- Top disc of a test basket that hangs in a beaker of dilute hydrochloric acid at 37 °C. It keeps six glass tubes from rising out, while samples and loose discs 20.7 across still go in from above.
- Datum: the basket's axis.
- Tubes: 25.5 outside, 21.5 bore, on a circle of 58, the first at 0°.
- It lies just over an acrylic plate 90 across.
- Three M3 tie-rod ends come up on a circle of 76, at 90°, 210° and 330°.
- A hub with an 11 mm spigot is fixed at the centre, and the whole basket, 4.5 N, hangs from it.
- The beaker's bore is 104.
- 800 a year, washed after every test.

The holes do the work here. At 22 mm they are slightly wider than the tubes' bore, so nothing catches on the way in, yet the steel still covers 1.75 mm of each tube's glass wall and holds it down.

The disc is 90 mm across, like the plate below, which leaves 7 mm to the beaker all round. Adjacent tube holes leave webs of 7 mm, and the load crosses these on its way from hub to tie rods. Each rod takes at most 1.5 N; 13 mm inside the rod that makes 20 N mm on a 7 × 1 mm section, or 17 MPa. One millimetre is therefore enough.

Stainless 316 stands the acid and the washing. The disc is laser-cut, with 3.4 mm holes for the tie rods and an 11.2 mm hole that centres the hub for welding. Tumbling takes off the burrs, and polishing after the weld leaves a surface that rinses clean.

CAD program (OpenSCAD, mm):

```openscad
// Basket cap.

$fn = 96;

CLEAR_3 = 3.4;  // clearance hole
BASKET_D = 90;
CAP_T = 1;
TUBES = 6;
TUBE_CIRCLE = 58;
CAP_HOLE = 22;
TIES = 3;
TIE_CIRCLE = 76;
TIE_START = 90;
BASKET_HUB_PILOT = 11;

module polar_locations(radius, count, start = 0) {
    for (i = [0 : count - 1])
        rotate(start + i * 360 / count)
            translate([radius, 0])
                children();
}

module basket_outline(centre_hole, tie_hole, tube_hole) {
    difference() {
        circle(d = BASKET_D, $fn = 180);
        circle(d = centre_hole);
        polar_locations(TIE_CIRCLE / 2, TIES, TIE_START)
            circle(d = tie_hole);
        polar_locations(TUBE_CIRCLE / 2, TUBES)
            circle(d = tube_hole);
    }
}

linear_extrude(CAP_T)
    basket_outline(BASKET_HUB_PILOT + 0.2, CLEAR_3, CAP_HOLE);
```
